Design the finger latch that keeps a 118 g battery in a quadcopter. The battery slides in forward and out aft.

Datum: the front face of the aircraft's fixed lip, at the level of the battery's top; x aft, z up, in mm.
- Lip: 16 wide, underside at z 0.3. Its front face is upright up to z 1.2 and leans forward above that, 32.5° from upright. Entering the battery must work the latch by itself.
- Guide in the battery: x -3.7 to -0.1, 12.6 wide, open from z 0 down to -23.2.
- Finger opening: 10.6 x 14.6, corners R2.8, centred at x 9.7, in the battery's curved back. A passage 5.6 wide joins it to the guide, under a roof at z -1.
- Stop below the opening: z -11.4. It also seats a spring, 4.5 across and 8.5 long as fitted, 4.2 N, 1.4 N/mm.
- Holding load: three times the battery's weight, 3.5 N.
- Pressed by a bare finger, outdoors; 20 a year.

A hook on a short button would tip when pressed off centre. I make the hook the top of a slider 21.9 mm tall, 3 mm thick and 12 mm wide, which runs in the guide with 0.3 mm play. A 5 mm web joins it to the button, all in one piece of sintered PA12.

The hook stands 1.7 mm above the battery, so it catches 1.4 mm of the lip. The lip's face leans forward above z 1.2, so the hook's top edge touches it first. At 3.5 N the slope presses the hook down with 3.5 x tan 32.5° = 2.2 N, and the spring's 4.2 N keeps it up. If a harder pull forces it down, it drops 0.5 mm and meets the upright face, where 0.9 mm still catches. At 3.5 N over 12 x 0.9 mm the contact pressure there is only 0.3 MPa. Its front is a ramp that rises 1.7 mm over 2.3 mm, and the lip presses it down as the battery enters.

At rest the spring holds the web against the roof. The button's underside is 2.2 mm above the stop, so the hook clears the lip by 0.8 mm at full press. It lets go after 1.4 mm, at about 6.2 N. A 5.3 mm bore in the button houses the spring. The top follows the battery's back, with a shallow dish inside a 1.2 mm rim to find by touch.

The part in FreeCAD (millimetres):

```python
"""Battery latch. x runs aft and z up as in the brief, but the brief's datum lies at x 29.8, z 92.2 here."""

import math
import FreeCAD as App
import Part
from FreeCAD import Vector

THIN = 1.0
SKIN = [(68, 27.7, 56, 25, 56, 23), (74, 27, 55.6, 26, 55.8, 24), (80, 25.6, 54, 27, 54.8, 26), (85.5, 23.8, 51.4, 26, 52.8, 26),
        (90, 21.4, 47.4, 23, 49.6, 23), (93.3, 17.3, 42, 17, 45, 16), (95.2, 11.3, 35, 12, 39.5, 11), (95.8, 5, 29, 6, 34, 6)]
SKIN_FULLNESS = 2.6
LIP_X = 29.8
CAP_TOP = 100
PACK_TOP = 92.2
BUTTON_X, BUTTON_L, BUTTON_W, BUTTON_R, BUTTON_LOW = 39.5, 10, 14, 2.5, 83
BUTTON_RIM, BUTTON_DISH = 1.2, 0.25
LATCH_TRAVEL, HOOK_PLAY = 2.2, 0.4  # the hook catches 1.4 deep and lets go with 0.8 to spare
HOOK_L, HOOK_W, HOOK_H, HOOK_LAND = 3, 12, 1.7, 0.7
HOOK_TO = LIP_X - HOOK_PLAY
HOOK_FROM = HOOK_TO - HOOK_L
SLIDER_LOW, WEB_W = 72, 5  # the hook is the top of a slider that runs in the battery's guide; a web joins it to the button
SPRING_D = 4.5
SPRING_FITTED = 8.5
SPRING_SEAT = BUTTON_LOW - LATCH_TRAVEL


def skin_section(z, half, nose, nose_run, tail, tail_run):
    """A level section of the upper body: straight sides, and full, rounded ends."""
    turns = [math.radians(a) for a in (0, 15, 40, 65, 90, 115, 140, 165, 180)]
    quarter = [(abs(math.sin(t)) ** (2 / SKIN_FULLNESS), math.copysign(abs(math.cos(t)) ** (2 / SKIN_FULLNESS), math.cos(t))) for t in turns]
    ends = []
    for way, end, run in ((-1, nose, nose_run), (1, tail, tail_run)):
        points = [Vector(way * (end - run + run * a), half * b, z) for a, b in quarter]
        curve = Part.BSplineCurve()
        curve.interpolate(Points=points, InitialTangent=Vector(way, 0, 0), FinalTangent=Vector(-way, 0, 0))
        ends.append((curve.toShape(), points[0], points[-1]))
    (nose_edge, nose_start, nose_end), (tail_edge, tail_start, tail_end) = ends
    return Part.Wire([nose_edge, Part.makeLine(nose_end, tail_end), tail_edge, Part.makeLine(tail_start, nose_start)])


def skin():
    """The upper body from nose to tail."""
    return Part.makeLoft([skin_section(*section) for section in SKIN], True, False, False, 8)


def button_block(grow=0.0):
    length, width = BUTTON_L + 2 * grow, BUTTON_W + 2 * grow
    block = Part.makeBox(length, width, CAP_TOP - BUTTON_LOW, Vector(BUTTON_X - length / 2, -width / 2, BUTTON_LOW))
    upright = [e for e in block.Edges if e.BoundBox.ZLength > 1]
    return block.makeFillet(BUTTON_R + grow, upright)


body = skin()
dish = button_block(-BUTTON_RIM).cut(body.translated(Vector(0, 0, -BUTTON_DISH)))
button = button_block().common(body).cut(dish)

# slider and hook with its ramp
profile = [(HOOK_FROM, SLIDER_LOW), (HOOK_TO, SLIDER_LOW), (HOOK_TO, PACK_TOP + HOOK_H), (HOOK_TO - HOOK_LAND, PACK_TOP + HOOK_H), (HOOK_FROM, PACK_TOP)]
outline = Part.makePolygon([Vector(x, -HOOK_W / 2, z) for x, z in profile + profile[:1]])
slider = Part.Face(outline).extrude(Vector(0, HOOK_W, 0))

# the spring lifts this web against the passage's roof
web = Part.makeBox(BUTTON_X - BUTTON_L / 2 - HOOK_TO, WEB_W, PACK_TOP - THIN - BUTTON_LOW, Vector(HOOK_TO, -WEB_W / 2, BUTTON_LOW))

spring_hole = Part.makeCylinder((SPRING_D + 0.8) / 2, SPRING_SEAT + SPRING_FITTED - BUTTON_LOW, Vector(BUTTON_X, 0, BUTTON_LOW))

latch = button.fuse([slider, web]).removeSplitter().cut(spring_hole)

result = latch
Part.show(result)
```
